Where a monitor arm swivels on its post, the leads coming down the arm must be kept together at the rear, and the arm needs something to turn on. One part does both. Number needed: 20,000 a year.

Datum: swivel axis and the post's top face.

- The post's top is 41 mm across with a 28 mm bore. It has a locating hole 2.8 mm across and 2.5 deep, 17 mm behind the axis. The part must not turn on the post.
- The arm above is 40 mm round for its first 18 mm. Its underside is to run 2 mm above the post.
- A 25 mm spigot passes down through the part, with a 1.5 mm radius at its root.
- The arm swings 90 degrees to either side, or all round.
- Leads up to 6 mm thick must lie between part and arm, and go in with their plugs on.
- Weight on it: up to 120 N. Indoor, 5 to 40 °C.

Painted aluminium turning on aluminium would scuff, so the part is nylon, PA6, which slides without grease. It is injection moulded in one shot.

The bearing part is a washer 40 mm across and 2 thick. Its 25.4 mm bore opens at 45 degrees toward the top to clear the radius at the spigot's root. About 620 mm² remains under the arm, so 120 N presses with only 0.2 MPa.

A spoke 10 mm wide runs to the rear and carries a hoop of 30 mm radius, 7 mm high and 2.3 thick. Between hoop and arm there is 7.7 mm for the leads. The hoop is open over 200 degrees at the front, so leads are laid in from the side and no plug has to pass through it.

A peg 2.6 mm across and 2 long drops into the post's hole and stops the part turning with the arm. Hoop, bore and peg all lie along the axis, so the mould opens straight.

The part in CadQuery (millimetres):

```python
"""Post clip."""

from math import cos, radians, sin

import cadquery as cq

R = 20  # the washer is as wide as the arm above it
DRAFT = 1.5
SPIGOT_D = 25
ROOT_R = 1.5
RING_T = 2
HOOP_H = 7
RING_KEY = (-17, 0, 0)  # place of the peg that stops the part turning on the post
SIDE = "XZ"  # side profiles are drawn here: x ahead, y up


def polar(r, angle):
    return r * cos(radians(angle)), r * sin(radians(angle))


radius = 30
opening = 200

r = SPIGOT_D / 2 + 0.2
inner = radius - 2.3
hoop = (
    cq.Workplane("XY")
    .moveTo(*polar(radius, opening / 2))
    .threePointArc((-radius, 0), polar(radius, -opening / 2))
    .lineTo(*polar(inner, -opening / 2))
    .threePointArc((-inner, 0), polar(inner, opening / 2))
    .close()
    .extrude(HOOP_H, taper=1)
)
ring = (
    cq.Workplane("XY")
    .circle(R)
    .extrude(RING_T)
    .union(cq.Workplane("XY").box(radius - 1.2, 10, RING_T, centered=(False, True, False)).translate((1.2 - radius, 0, 0)))
)
bore = (
    cq.Workplane(SIDE)
    .polyline([(0, 0), (r, 0), (r, RING_T - ROOT_R), (r + ROOT_R, RING_T), (0, RING_T)])
    .close()
    .revolve(360, (0, 0), (0, 1))
)
key = cq.Workplane("YX", origin=RING_KEY).circle(2.6 / 2).extrude(2, taper=DRAFT)

result = (
    hoop.union(ring)
    .cut(bore)  # clears the spigot's root
    .union(key)
)
```
